A conveyor gearbox takes the motor's shaft inside its hollow input shaft. This hub connects the two.

- Carry a steady 7 Nm at 1,400 rpm for 8,000 hours, dry, indoors at up to 40 °C.
- Positions count from the floor of the input shaft's mouth, plus toward the motor. The mouth is 48 mm wide and 4 mm deep.
- Below the floor is a socket 34.4 mm wide and 12.5 mm deep. It has six round-ended slots, 6 mm wide and 41.4 mm across. From the socket's floor, a 28.8 mm bore runs on to -26 mm.
- Hold a steel sleeve permanently. It is 28 mm across from -25 to 1.5 mm, with a knurled 32 mm head from 1.5 to 10 mm.
- Let the motor's 19 mm shaft into the sleeve. Its 6 mm key reaches 12 mm from the axis.
- The motor's spigot ends at 14 mm.
- The motor may stand 0.1 mm off centre.
- Fitters must plug the hub in and pull it out by hand.
- We need 5,000 a year.

The hub has to hold the sleeve for good but leave the input shaft by hand. I mould it in PA6-GF30 over the sleeve. The plastic fills the knurl for the torque, and closes over both ends of the 32 mm head, so the sleeve can't slide out.

Six round-nosed lugs, 5.6 mm wide and 41 mm across, drive the shaft. They and the 34 mm plug have at least 0.2 mm of play all round, twice the motor's offset, so nothing jams. The lugs are 12 mm long and 3.5 mm high. Even if one took the whole 7 Nm, it would see 7 / 0.0173 = 400 N, or about 6 MPa in shear at its root.

A 46 mm skirt rests on the mouth's floor and sets the depth. The front ends at 13 mm, 1 mm short of the motor's spigot. Its 20.4 mm opening has a notch for the key.

Walls round the sleeve are about 3 mm, and the plug has 0.5° of draft to leave the mould.

CAD program (CadQuery, mm):

```python
"""Coupling hub."""

from math import radians, tan
import cadquery as cq

DRAFT = 1
BLEND = 0.8
EDGE = 0.5
MOTOR_SHAFT_D, MOTOR_KEY_WIDTH, MOTOR_KEY_IN_HUB = 19, 6, 2.8  # IEC 80: 19 x 40, DIN 6885 A
HUB_FACE = 13
HUB_D = 38
SKIRT_D = 46
SKIRT = 3
HUB_CAP = 3
PLUG_D, PLUG_END, LUGS, LUGS_D, SLOT, FLOAT, MOULD_DRAFT = 34, 12, 6, 41, 6, 0.2, 0.5
SLEEVE_D, SLEEVE_FROM, TAIL_D, TAIL_END = 32, 1.5, 28, 25


def turned(points):
    """The solid of an (r, z) outline about z."""
    return cq.Workplane("XZ").polyline(points).close().revolve(360, (0, 0, 0), (0, 1, 0))


def cone(d, z0, z1, angle=DRAFT):
    """A round moulded body, d across at z0, that narrows toward z1."""
    return turned([(0, z0), (d / 2, z0), (d / 2 - abs(z1 - z0) * tan(radians(angle)), z1), (0, z1)])


def coupling_sleeve():
    """The stepped sleeve; its head is knurled; drawn plain."""
    top = HUB_FACE - HUB_CAP
    return turned([
        (0, -TAIL_END),
        (TAIL_D / 2, -TAIL_END),
        (TAIL_D / 2, SLEEVE_FROM),
        (SLEEVE_D / 2 - EDGE, SLEEVE_FROM),
        (SLEEVE_D / 2, SLEEVE_FROM + EDGE),
        (SLEEVE_D / 2, top - EDGE),
        (SLEEVE_D / 2 - EDGE, top),
        (0, top),
    ])


def plug():
    """The coupling's plug."""
    body = cone(PLUG_D, 0, -PLUG_END, MOULD_DRAFT)
    lug_pair = cq.Workplane("XY").slot2D(LUGS_D, SLOT - 2 * FLOAT).extrude(-PLUG_END, taper=MOULD_DRAFT)
    for i in range(LUGS // 2):
        body = body.union(lug_pair.rotate((0, 0, 0), (0, 0, 1), i * 360 / LUGS))
    return body


def hub_moulding():
    body = cone(SKIRT_D, 0, SKIRT).union(cone(HUB_D, SKIRT, HUB_FACE))
    body = body.edges("%CIRCLE").filter(lambda edge: edge.Center().z > SKIRT / 2).fillet(BLEND)
    body = body.union(plug())

    # the mouth clears the motor's shaft and key
    key_reach = MOTOR_SHAFT_D / 2 + MOTOR_KEY_IN_HUB + FLOAT
    face = cq.Workplane("XY").workplane(offset=HUB_FACE)
    mouth = face.circle(MOTOR_SHAFT_D / 2 + EDGE + FLOAT).extrude(-HUB_FACE)
    keyway = face.center(key_reach / 2, 0).rect(key_reach, MOTOR_KEY_WIDTH + 2 * FLOAT).extrude(-HUB_FACE)
    return body.cut(mouth.union(keyway))


result = hub_moulding().cut(coupling_sleeve())
```
